The elbow motor of a robot and the cables beside it need a cover against knocks and dirt. Datum: the elbow axis is y, with y = 0 on the arm's middle plane; the cover goes on toward +y.

- Housing edge at y 20, outline x −126 to 68, z −95 to 60
- Three M4 lugs at y 8: two face −z, at x 40 and −80, z −92; one faces −x, at x −123, z −60
- Motor: 90 mm square with cut corners, centred on x −70, z 0, back end at y −130. Its case runs hot; plastic should stay about 6 mm away
- Cable loops reach y −173, and cables leave toward +z
- Removable without unplugging anything
- Flame-retardant; indoor hall
- 1,500 a year

The volume carries a mould, provided that it stays simple. I choose a box in flame-retardant ABS with 3 mm walls, 194 x 145 mm at the rim and 202 mm deep. Its end wall at y −184 clears the cable loops. The walls have 1.2° of draft, so the box leaves the mould straight along y.

The +z wall would pass within 2 mm of the motor's flat. A wide slot, open at the rim, removes that part of the wall. It keeps the plastic about 6 mm from the hot case, lets the cables out, and allows the cover to slide off over them. Its sides lean 3°, so cavity and core close on each other without rubbing and no slide is needed.

One far corner is cut off at a slant. The three 4.5 mm screw holes run across the pull, so they are drilled in a jig after moulding.

The part in build123d (millimetres):

```python
"""J3 motor cover."""

from collections import namedtuple
from math import copysign, radians, sin, sqrt, tan
from build123d import *

X = (1, 0, 0)
Y = (0, 1, 0)
DRILL_POINT = 140
PITCH = {3: 0.5, 4: 0.7, 5: 0.8, 6: 1, 8: 1.25, 10: 1.5, 12: 1.75, 16: 2}
CLEAR = {3: 3.4, 4: 4.5, 5: 5.5, 6: 6.6, 8: 9, 10: 11, 12: 13.5, 16: 18}
COVER_WALL = 3
SHUT_OFF = tan(radians(3))  # lean of the edges of a moulded cover's windows, along which the cavity shuts on the core


def level(z):
    """The plane at height z; sketches on it read (x, y)."""
    return Plane.XY.offset(z)


def side(y):
    """The plane at y; sketches on it read (x, z)."""
    return Plane.XZ.offset(-y)


def toward(way, at=(0, 0, 0), turn=0):
    """The place at a point whose z points that way."""
    across = Vector(Y if abs(way[0]) > 0.7 else X)
    return Plane(at, x_dir=Vector(way).cross(across).cross(Vector(way)), z_dir=way).location * Rot(0, 0, turn)


def corners(points, radius):
    """The circles (u, v, r) that round an anticlockwise polygon; a third number is that corner's own radius."""
    circles = []
    for a, b, c in zip(points[-1:] + points[:-1], points, points[1:] + points[:1]):
        back, ahead = ((Vector(*p[:2]) - Vector(*b[:2])).normalized() for p in (a, c))
        r = b[2] if len(b) > 2 else radius
        centre = Vector(*b[:2]) + (back + ahead).normalized() * (r / sin(radians(back.get_angle(ahead)) / 2))
        circles.append((centre.X, centre.Y, copysign(r, ahead.cross(back).Z)))
    return circles


def belt(circles, grow=0):
    """The outline that runs anticlockwise round circles (u, v, r); a negative r is a hollow."""
    rounds = [(Vector(u, v), r + grow) for u, v, r in circles]
    normals = []
    for (a, ra), (b, rb) in zip(rounds, rounds[1:] + rounds[:1]):
        along, lean = (b - a).normalized(), (ra - rb) / (b - a).length
        normals.append(along * lean + Vector(along.Y, -along.X) * sqrt(1 - lean * lean))
    edges = []
    for k, ((a, ra), (b, rb)) in enumerate(zip(rounds, rounds[1:] + rounds[:1])):
        come, go = normals[k - 1], normals[k]
        edges += [Edge.make_tangent_arc(a + come * ra, Vector(-come.Y, come.X), a + go * ra), Edge.make_line(a + go * ra, b + go * rb)]
    return Face(Wire(edges))


def slab(plane, circles, levels):
    """A drafted body on one outline. levels: (height, growth of the outline[, radius of the edge there])."""
    with BuildPart() as body:
        loft([plane(height) * belt(circles, grow) for height, grow, *_ in levels], ruled=True)
        for height, _, *radius in levels:
            if radius:
                fillet([e for e in body.edges() if all(abs(plane(height).to_local_coords(e @ t).Z) < 1e-4 for t in (0, 0.5, 1))], radius[0])
    return body.part


def prism(plane, circles, start, end, grow=0):
    return Solid.extrude(plane(start) * belt(circles, grow), plane(end).origin - plane(start).origin)


def turned(profile, place=Location()):
    """A body of revolution from corners (r, z[, fillet radius])."""
    with BuildPart() as body:
        with BuildSketch(Plane.XZ) as section:
            Polygon(*[p[:2] for p in profile], align=None)
            for r, z, *radius in profile:
                if radius:
                    fillet(section.vertices().sort_by_distance((r, z))[0], radius[0])
        revolve(axis=Axis.Z)
    return body.part.transform_shape(Matrix(place.wrapped.Transformation())) if place != Location() else body.part


def block(x, y, z):
    return Solid.make_box(x[1] - x[0], y[1] - y[0], z[1] - z[0], Plane((x[0], y[0], z[0])))


Facing = namedtuple("Facing", "name way x y z")  # the box of stock that comes off
Pocket = namedtuple("Pocket", "name way plane circles floor top")
Ledge = namedtuple("Ledge", "name way plane circles floor top width")  # a flat round an island
Seat = namedtuple("Seat", "name way points d depth lead", defaults=[0])  # points on its floor; with a lead-in it is a fit
Bore = namedtuple("Bore", Seat._fields, defaults=[0])  # finishes a seat that was roughed from the other side
BackFace = namedtuple("BackFace", Pocket._fields)  # a flat under a wall, cut through a hole in its middle
Holes = namedtuple("Holes", "name way points d depth kind through pitch point", defaults=["drill", False, None, DRILL_POINT])  # points at the mouths


def drilling(holes):
    """The drill's diameter, and the depth to which it is full."""
    if holes.kind == "tap":
        pitch = holes.pitch or PITCH[holes.d]
        return holes.d - pitch, holes.depth + 2 * pitch
    return (round(holes.d) - 0.15, holes.depth + 0.6) if holes.kind == "ream" else (holes.d, holes.depth)


def cutters(feature):
    """The solids that a feature takes away."""
    if isinstance(feature, Facing):
        return [block(feature.x, feature.y, feature.z)]
    if isinstance(feature, (Pocket, BackFace)):
        return [prism(*feature[2:6])]
    if isinstance(feature, Ledge):
        return [prism(*feature[2:7]) - prism(*feature[2:6])]
    r, depth = feature.d / 2, feature.depth
    if isinstance(feature, (Seat, Bore)):
        profile = [(0, 0), (r, 0), *([(r, depth - feature.lead)] if feature.lead else []), (r + feature.lead, depth), (0, depth)]
    elif feature.through:
        profile = [(0, -depth), (r, -depth), (r, 0), (0, 0)]
    else:
        (drill, full), tapped = drilling(feature), feature.kind == "tap"
        tip = full + drill / 2 / tan(radians(feature.point / 2))
        profile = [(0, -tip), *([(drill / 2, -full), (drill / 2, -depth)] if tapped else []), (r, -depth if tapped else -full), (r, 0), (0, 0)]
    cutter = turned(profile)
    return [toward(feature.way, point) * cutter for point in feature.points]


def machine(*setups):
    """Cuts the features of each set-up from the part that is being built."""
    for setup in setups:
        for feature in setup:
            add(cutters(feature), mode=Mode.SUBTRACT, clean=False)


HOOD_BACK, HOOD_FRONT, HOOD_TOP, HOOD_UNDER, HOOD_RIM, HOOD_END = -126, 68, -95, 50, 18, -184
HOOD_OUTLINE = corners([(HOOD_BACK, HOOD_TOP), (HOOD_FRONT, HOOD_TOP), (HOOD_FRONT, HOOD_UNDER), (HOOD_BACK, HOOD_UNDER)], 12)
HOOD_SLOT_BACK, HOOD_SLOT_FRONT, HOOD_SLOT_END = -92, 52, -172  # for the cables, and it keeps the wall off the hot motor
TAIL_RIGHT = -66
TAIL_LEFT = 76
TAIL_RIM = -24
DRAFT = tan(radians(1.2))


def hood_screws(sunk=0):
    y, fall = HOOD_RIM - 10, 10 * DRAFT
    places = [((40, y, HOOD_TOP + fall), (0, -DRAFT, -1)), ((-80, y, HOOD_TOP + fall), (0, -DRAFT, -1)), ((HOOD_BACK + fall, y, -60), (-1, -DRAFT, 0))]
    return [(tuple(Vector(at) - Vector(way) * sunk), way) for at, way in places]


def tail_screws(sunk=0):
    x, fall = TAIL_RIM - 9, 9 * DRAFT
    places = [((x, TAIL_LEFT - fall, 133), (-DRAFT, 1, 0)), ((x, TAIL_RIGHT + fall, 179), (-DRAFT, -1, 0))]
    return [(tuple(Vector(at) - Vector(way) * sunk), way) for at, way in places]


def hood_body(wall=0):
    rim, end = HOOD_RIM + 3 * bool(wall), HOOD_END + wall
    with BuildPart() as hood:
        add(slab(side, HOOD_OUTLINE, [(end, -wall - (HOOD_RIM - end) * DRAFT), (rim, -wall - (HOOD_RIM - rim) * DRAFT)]))
        split(bisect_by=Plane((0, HOOD_END, -24), z_dir=(0, 0.82, 0.57)).offset(wall))
        fillet([e for e in hood.edges() if e.bounding_box().max.Y < -100], 4.5 - wall)
    return hood.part


def hood_gaps():
    """Its hollow, and the cable slot."""
    mouth = HOOD_RIM + 22
    flare = (mouth - HOOD_SLOT_END) * SHUT_OFF
    slot = [(HOOD_SLOT_BACK, HOOD_SLOT_END), (HOOD_SLOT_FRONT, HOOD_SLOT_END), (HOOD_SLOT_FRONT + flare, mouth), (HOOD_SLOT_BACK - flare, mouth)]
    return [hood_body(COVER_WALL), prism(level, corners(slot, 6), HOOD_UNDER - 10, HOOD_UNDER + 50)]


HOOD_JIG, TAIL_JIG = ([Holes("screws", way, [at], CLEAR[4], COVER_WALL + 0.2, through=True) for at, way in screws] for screws in (hood_screws(), tail_screws()))

with BuildPart() as cover:
    add(hood_body())
    for gap in hood_gaps():
        add(gap, mode=Mode.SUBTRACT)
    machine(HOOD_JIG)

result = cover.part
```
